Two of these nuts sit on each gas fitting, so 20,000 are needed a year. Each drives a pair of swaging rings onto a tube. All distances are from the tip of the fitting's body.

- Body thread: 7/16-20 UNF, class 2A, full from 1.4 to 6.9 mm inward. The body's hexagon face is 10.4 mm inward.
- Rear ring, finger tight: its driven face slopes 15° from square, from 9.3 mm diameter at 4.6 mm outward to 7.3 mm diameter at 4.9 mm outward. Its 9.65 mm flange must be kept central.
- Tube: 6.35 ±0.08 mm, passing through.
- Motion: 1.59 mm further inward from finger tight, at 15 N m and 9 kN.
- At least 20 remakes against a stainless thread, without grease.
- Turned with an open inch spanner. It may reach 11 mm outward and must fit within a 20 mm circle.

Galling is the main risk: stainless on stainless, dry, remade twenty times. I silver plate the inside and cut the thread 0.09 mm over on pitch diameter, so that it lies in class 2B once plated.

The nut is cold-drawn 316L with a yield of at least 450 MPa, turned from 9/16 inch hexagon bar, which leaves 1.6 mm of wall outside the thread at the flats. Thread, chamber, shoulder and tube hole are cut from the mouth end while it is on the bar, so the shoulder runs true to the thread. The 13.7 mm collar follows after parting off.

The thread is 7.3 mm deep and runs out into a 9.8 mm chamber, which centres the ring's flange with a nominal gap of 0.075 mm a side. The shoulder matches the ring's 15° slope. Behind the chamber 2.85 mm of metal takes the thrust in shear: 9,000 / (π × 9.8 × 2.85) = 103 MPa. The cold-drawn bar yields in shear at about 0.58 × 450 = 261 MPa, so it holds; annealed bar, at 0.58 × 170 = 99 MPa, would not. At 12.7 mm long, the nut still clears the body's hexagon by 3.5 mm when tightened.

CAD program (FreeCAD, mm):

```python
"""Tube nut. Origin at the threaded mouth, collar toward +z. The inside is silver plated against galling."""

import FreeCAD as App
import Part
from FreeCAD import Vector
from math import cos, radians, sin, tan

TUBE_BORE = 6.47  # takes annealed 1/4 inch tube to ASTM A269, in instrument grade: 6.35 +-0.08
THREAD_D = 11.11  # 7/16-20 UNF to ASME B1.1, right hand
CORE_D = 9.8  # minor diameter of the nuts, class 2B
COUNTERSINK_D = 11.6
CORNER_R = 0.5  # corners of the drawn hexagon bar
ROOT_R = 0.4
NUT_AF = 14.29  # 9/16 inch spanner
NUT_FACE_D = 13.3
NUT_L = 12.7
NUT_BEVEL = 30
COLLAR_D = 13.7
COLLAR_L = 3.0
COLLAR_R = 0.5
MOUTH_CHAMFER = 0.3
NUT_WALL = 2.4  # length of the tube hole
NUT_THREAD_L = 7.3
DRIVE_ANGLE = 15  # the nut's shoulder and the back ferrule's rear


def rise(d0, d1, angle):
    """Height of a cone between two diameters, at an angle to the face."""
    return abs(d1 - d0) / 2 * tan(radians(angle))


NUT_D = NUT_AF / cos(radians(30))
NUT_CHAMFER = rise(NUT_FACE_D, NUT_D, NUT_BEVEL)
COLLAR_CHAMFER = rise(COLLAR_D, NUT_D, NUT_BEVEL)
SHOULDER_AT = NUT_L - NUT_WALL
CHAMBER_L = SHOULDER_AT - rise(TUBE_BORE, CORE_D, DRIVE_ANGLE)


def half_section(*corners):
    """Sketch points of a turned piece, from (diameter, height) corners."""
    return [Vector(d / 2, 0, z) for d, z in corners]


def edges_at(shape, *corners):
    """The turned piece's round edges at these (diameter, height) corners."""
    return [e for e in shape.Edges if isinstance(e.Curve, Part.Circle)
            and any(abs(e.Curve.Radius - d / 2) < 1e-4 and abs(e.Curve.Center.z - z) < 1e-4
                    for d, z in corners)]


collar_at = NUT_L - COLLAR_L
section = half_section(
    (CORE_D, 0), (NUT_FACE_D, 0), (NUT_D, NUT_CHAMFER),
    (NUT_D, collar_at - COLLAR_CHAMFER), (COLLAR_D, collar_at), (COLLAR_D, NUT_L),
    (TUBE_BORE + 2 * MOUTH_CHAMFER, NUT_L), (TUBE_BORE, NUT_L - MOUTH_CHAMFER),
    (TUBE_BORE, SHOULDER_AT), (CORE_D, CHAMBER_L))
nut = Part.Face(Part.makePolygon(section + section[:1])).revolve(Vector(0, 0, 0), Vector(0, 0, 1), 360)
nut = nut.makeFillet(COLLAR_R, edges_at(nut, (COLLAR_D, NUT_L)))
nut = nut.makeFillet(ROOT_R, edges_at(nut, (COLLAR_D, collar_at)))

# Spanner flats
corners = [Vector(NUT_D / 2 * cos(radians(a)), NUT_D / 2 * sin(radians(a)), 0) for a in range(0, 360, 60)]
hexagon = Part.Face(Part.makePolygon(corners + corners[:1])).extrude(Vector(0, 0, NUT_L))
hexagon = hexagon.makeFillet(CORNER_R, [e for e in hexagon.Edges if e.BoundBox.ZLength > NUT_L / 2])
nut = nut.common(hexagon)

# Thread
nut = nut.cut(Part.makeCylinder(THREAD_D / 2, NUT_THREAD_L))
nut = nut.cut(Part.makeCone(COUNTERSINK_D / 2, CORE_D / 2, rise(CORE_D, COUNTERSINK_D, 45)))

result = nut
Part.show(result)
```
